A belt motor and its wiring stand on the corner of a moving plate and need a removable enclosure; 100 a year, for clean-room use. Take the plate's corner as datum, with its top as z = 0. The space is 48.5 mm in x and 148 mm in y. The motor is 36 mm across, centred at (24, 25), and 29.5 mm high. Five posts, 30 mm high with M2.5 threads, stand at (5.5, 36.8), (42.5, 13.2), (29.5, 140), (42.5, 64) and (5.5, 47). A 14 mm round socket leaves through the x = 0 side at y = 118, z = 14. The belt leaves on the opposite side round y = 25, up to z = 6.5, and a neighbouring cover's tongue enters above it, from y = 19 to 39 at z = 12 to 13. A 4 mm vacuum tube slides through both these sides at y = 100.5, z = 7, in snap bushes for 8 mm holes.

Five posts already stand at the right height, so the enclosure can be a light open-bottomed box. I laser-cut it from 1 mm 5052-H32 and fold down four walls. It measures 48 × 147 mm outside and its roof rests on the posts, 0.5 mm above the motor. The walls stop 0.5 mm short of the plate, so the posts alone set its height.

The box must lift off without disturbing the belt or the socket. Both openings are therefore notches, open at the bottom. The socket's is 15 mm wide and 21.5 mm high, with a rounded top. The belt's is 25.5 mm wide and 14 mm high, so it also clears the tongue.

The tube gets plain 8 mm holes in both walls, so it is threaded through as the box goes on. At the corners the walls run on past the bends and leave a 0.5 mm seam.

The model, in FreeCAD:

```python
"""Motor box. The plate's corner is at x = -200, y = -99 here; its top is z = 0."""

import math
import FreeCAD as App
import Part
from FreeCAD import Vector


def both(size, middle=0):
    return (middle - size, middle + size)


CLEAR = {2: 2.4, 2.5: 2.9, 3: 3.4, 4: 4.5}
SHEET, BEND_R, SEAM = 1, 1, 0.5
FOLD = SHEET + BEND_R
GROMMET_D = 8
DECK_LEFT = -200
DECK_FRONT = -99
CHUCK_Y = 1.5
BELT_Y = -74
PULLEY_X = -176
LUG_PITCH = 43.8
LUG_ANGLE = 32.5
MOTOR_POSTS = [(PULLEY_X + r * math.cos(math.radians(LUG_ANGLE)), BELT_Y - r * math.sin(math.radians(LUG_ANGLE))) for r in both(LUG_PITCH / 2)]
BOX_X, BOX_Y, BOX_H = (DECK_LEFT, -152), (DECK_FRONT, 48), 30
BOX_POSTS = [(-170.5, 41), (-157.5, -35), (-194.5, -52)]  # clear of the bends
PORT_AT = (-194.5, 19)
PORT_Z = 14
PORT_NOTCH, BELT_NOTCH, TUBE_Z = (*both(7.5, PORT_AT[1]), PORT_Z + 7.5, 7), (-85, -59.5, 14, 1), 7  # sides, height, radius
X_AXIS, Y_AXIS = Vector(1, 0, 0), Vector(0, 1, 0)


def block(x, y, z):
    """A box from its limits on each axis."""
    return Part.makeBox(x[1] - x[0], y[1] - y[0], z[1] - z[0], Vector(x[0], y[0], z[0]))


def rounded(x, y, z, radius, along):
    """A box with its two top edges along an axis rounded."""
    body = block(x, y, z)
    edges = [e for e in body.Edges
             if abs(e.CenterOfMass.z - z[1]) < 0.001
             and abs(e.tangentAt(e.FirstParameter).dot(along)) > 0.9]
    return body.makeFillet(radius, edges)


(x0, x1), (y0, y1) = BOX_X, BOX_Y

# the sheet folded down at the sides, then at the ends
sides = rounded((x0, x1), (y0 + FOLD, y1 - FOLD), (SEAM, BOX_H + SHEET), FOLD, Y_AXIS)
sides = sides.cut(rounded((x0 + SHEET, x1 - SHEET), (y0, y1), (0, BOX_H), BEND_R, Y_AXIS))
ends = rounded((x0 + FOLD, x1 - FOLD), (y0, y1), (SEAM, BOX_H + SHEET), FOLD, X_AXIS)
ends = ends.cut(rounded((x0, x1), (y0 + SHEET, y1 - SHEET), (0, BOX_H), BEND_R, X_AXIS))

# the walls run on to close the corners
wall_z = (SEAM, BOX_H - BEND_R)
walls = [block((x, x + SHEET), (y0, y1), wall_z) for x in (x0, x1 - SHEET)]
walls += [block((x0 + SHEET + SEAM, x1 - SHEET - SEAM), (y, y + SHEET), wall_z) for y in (y0, y1 - SHEET)]
box = sides.multiFuse([ends] + walls).removeSplitter()

for x, notch in ((x0, PORT_NOTCH), (x1 - SHEET, BELT_NOTCH)):
    left, right, height, radius = notch
    box = box.cut(rounded((x, x + SHEET), (left, right), (0, height), radius, X_AXIS))
    box = box.cut(Part.makeCylinder(GROMMET_D / 2, SHEET, Vector(x, CHUCK_Y, TUBE_Z), X_AXIS))

for x, y in BOX_POSTS + MOTOR_POSTS:
    box = box.cut(Part.makeCylinder(CLEAR[2.5] / 2, BOX_H + 2 * SHEET, Vector(x, y, 0)))

result = box.removeSplitter()
Part.show(result)
```
